- Job: floor of an underwater vehicle's open frame; ties two upright side plates together and carries equipment.
- Datum: centre of the floor; x across, y aft.
- Side plates: inner faces at x ±235, 820 long. Their M5 screws come in at y 0, ±264 and ±385, their 6 mm dowels at y ±330, all at one height.
- Housing saddles on top: M5 at x ±57, y −134.5, −92.5, 146.5 and 188.5.
- Four thruster stands: centres x ±194.6, y ±282.1; two M5 each, 48 apart, the pair's line turned 23° from x.
- Four brace feet: M5 at x ±211 and ±227, y ±61.
- Velocity log below: y 290, two M4 at x ±22, cable plug 13 across in the middle.
- Load: 12 kg in air; each thruster pushes 60 N, 60 mm above the floor.
- Sea water, 0 to 20 °C; should add no weight in water.
- 20 a year.

No weight in sea water points to HDPE, which just floats and needs no coating. I rout the plate from 15 mm sheet, 470 × 820 mm.

The thickness comes from the edges. A 10 mm cross nut for each side screw sits 14 mm in from the edge, pressed into a blind pocket from below; the pocket is 12.5 mm deep and leaves 2.5 mm of floor. The dowels are pressed 16 mm into the edges and take the shear, so the screws only pull.

Screws for saddles, stands and feet come from below, countersunk 0.2 mm under the face. The log's lead passes a 16 mm hole.

Eight slots drain the plate. They leave about 240 mm of section at x 88, where 12 kg in air gives roughly 1 MPa, low enough for HDPE not to creep much. Both ends are set back 70 mm in the middle, with R40 corners.

CAD program (build123d, mm):

```python
"""Bottom plate."""

import math
from build123d import *

WIDTH = 500
LENGTH = 820
PLATE, THIN = 15, 12
INSIDE = WIDTH / 2 - PLATE
BOTTOM_Z = 30
DECK_TOP = 207
BOTTOM_TOP = BOTTOM_Z + PLATE
DECK_Z = DECK_TOP - THIN
SKID_PITCH = 132
FRAME_SCREW_Y = (-385, -2 * SKID_PITCH, 0, 2 * SKID_PITCH, 385)
NUT_D = 10
NUT_L = 10
NUT_POCKET = 9.95
NUT_IN = 14
NUT_WAY = 23
DOWEL_SEAT = 16
DOWEL_HOLE = 5.9
FRAME_DOWEL_Y = 330
BAY_DEPTH, BAY_INNER, BAY_OUTER, BAY_R = 70, 108, 150, 40
BOTTOM_SLOTS = ((88, 140, 32, 220), (154, 114, 35, 172))  # x, y, width, length
SLOT_R = 8
BRACE_Y = 73
BRACE_X = 219
BRACE_ANGLE = 42.5
FOOT_PIN = 17
FOOT_SCREW = 8
BRACE_RISE = DECK_Z - BOTTOM_TOP - 2 * FOOT_PIN
BRACE_TOP_X = BRACE_X - BRACE_RISE / math.tan(math.radians(BRACE_ANGLE))
LOG_Y = 290
LOG_SCREW_R = 22
LOG_WAY = 16
LEVEL_X, LEVEL_Y, LEVEL_Z, LEVEL_ANGLE = 145, 399, 105, 23
STAND_Z = -127
STAND_SCREW = 24
LOWER_Y = 27
SADDLE_NUT_X = 57
SADDLE_Y = (-161.5, -119.5, 119.5, 161.5)
CLEAR = {2: 2.4, 2.5: 2.9, 3: 3.4, 4: 4.5, 5: 5.5}
SINK = 0.2  # countersunk heads lie this far under the face
UP, DOWN = (0, 0, 1), (0, 0, -1)
SIDES = (1, -1)
CORNERS = ((1, -1), (-1, -1), (1, 1), (-1, 1))  # front right, front left, rear right, rear left


def polar(radius, angle):
    return radius * math.cos(math.radians(angle)), radius * math.sin(math.radians(angle))


def quad(x, y, at=0):
    return [(a * x, at + b * y) for a, b in CORNERS]


def drilled(at, along, d, depth, blind=False):
    return {"at": at, "along": along, "d": d, "depth": depth, "blind": blind}


def sunk(at, along, size, depth, sink=SINK):
    """Clearance hole with the countersink of ISO 10642."""
    return drilled(at, along, CLEAR[size], depth) | {"countersink": round(2.24 * size + 2 * sink, 2), "sink": sink}


def nut_pocket(at, along, to_screw, screw_way):
    """The floor stops a cross nut in line with its screw; the light press keeps it there, turned as it was put in."""
    return drilled(at, along, NUT_POCKET, to_screw + NUT_L / 2, True) | {"countersink": NUT_D + 1, "flat": True, "screw_way": screw_way}


def dowel_seat(at, along):
    return drilled(at, along, DOWEL_HOLE, DOWEL_SEAT, True)


def cut_holes(holes):
    """Cuts the holes out of the part that is being built."""
    tools = []
    for hole in holes:
        r, depth = hole["d"] / 2, hole["depth"]
        wall = [(r, 1)]
        if "countersink" in hole:
            mouth = hole["countersink"] / 2
            wall = [(mouth, 1), (mouth, 0), (r, r - mouth)]
        if "tap" in hole:
            major, end = hole["tap"] / 2, -hole["tap_depth"]
            wall = [(major, 1), (major, end), (r, end)] if hole["blind"] else [(major, 1)]
        r = wall[-1][0]
        floor = [(r, -depth), (0, -depth - 0.6 * r * ("flat" not in hole))] if hole["blind"] else [(r, -depth - 0.5), (0, -depth - 0.5)]
        section = Face(Wire.make_polygon([(x, 0, z) for x, z in [(0, 1), *wall, *floor]]))
        tools.append(Solid.revolve(section, 360, Axis.Z).moved(facing(hole["at"], -Vector(hole["along"]))))
    add(tools, mode=Mode.SUBTRACT)


def facing(at, way):
    return Plane(at, z_dir=way).location


LEVEL_AT = [Plane((a * LEVEL_X, b * LEVEL_Y, LEVEL_Z), (-b * polar(1, LEVEL_ANGLE)[0], -a * polar(1, LEVEL_ANGLE)[1], 0),
                  (-a * polar(1, LEVEL_ANGLE)[1], b * polar(1, LEVEL_ANGLE)[0], 0)).location for a, b in CORNERS]
STAND_AT = [place * Pos(0, 0, STAND_Z) for place in LEVEL_AT]
FOOT_AT = [Plane((a * x, b * (BRACE_Y - THIN), z), (1, 0, 0), (0, -up, 0)).location
           for x, z, up in ((BRACE_X, BOTTOM_TOP, 1), (BRACE_TOP_X, DECK_Z, -1)) for a, b in CORNERS]


def point(place, *at):
    return tuple((place * Pos(*at)).position)


bottom_saddle_holes = [sunk((s * SADDLE_NUT_X, LOWER_Y + y, 0), UP, 5, PLATE) for y in SADDLE_Y for s in SIDES]
bottom_stand_holes = [sunk((*point(stand, s * STAND_SCREW, 0, 0)[:2], 0), UP, 5, PLATE) for stand in STAND_AT for s in SIDES]
bottom_foot_holes = [sunk((*point(foot, s * FOOT_SCREW, 0, 0)[:2], 0), UP, 5, PLATE) for foot in FOOT_AT[:4] for s in SIDES]
bottom_log_holes = [drilled((s * LOG_SCREW_R, LOG_Y, PLATE), DOWN, CLEAR[4], PLATE) for s in SIDES]
bottom_nut_holes = [nut_pocket((s * (INSIDE - NUT_IN), y, 0), UP, PLATE / 2, (1, 0, 0)) for s in SIDES for y in FRAME_SCREW_Y]
bottom_dowel_holes = [dowel_seat((a * INSIDE, b * FRAME_DOWEL_Y, PLATE / 2), (-a, 0, 0)) for a, b in CORNERS]
bottom_holes = (bottom_saddle_holes + bottom_stand_holes + bottom_foot_holes + bottom_log_holes + bottom_nut_holes + bottom_dowel_holes
                + [drilled((s * INSIDE, y, PLATE / 2), (-s, 0, 0), CLEAR[5], NUT_WAY, True) for s in SIDES for y in FRAME_SCREW_Y])

end, bay = LENGTH / 2, LENGTH / 2 - BAY_DEPTH
edge = [(-INSIDE, -end), (-BAY_OUTER, -end), (-BAY_INNER, -bay), (BAY_INNER, -bay), (BAY_OUTER, -end), (INSIDE, -end)]
with BuildPart() as part:
    with BuildSketch() as sketch:
        Polygon(*edge, *[(-x, -y) for x, y in edge], align=None)
        fillet([v for v in sketch.vertices() if abs(v.X) < INSIDE - 1], BAY_R)
        for x, y, width, length in BOTTOM_SLOTS:
            with Locations(quad(x, y)):
                RectangleRounded(width, length, SLOT_R, mode=Mode.SUBTRACT)
        with Locations((0, LOG_Y)):
            Circle(LOG_WAY / 2, mode=Mode.SUBTRACT)
    extrude(amount=PLATE)
    cut_holes(bottom_holes)

result = part.part
```
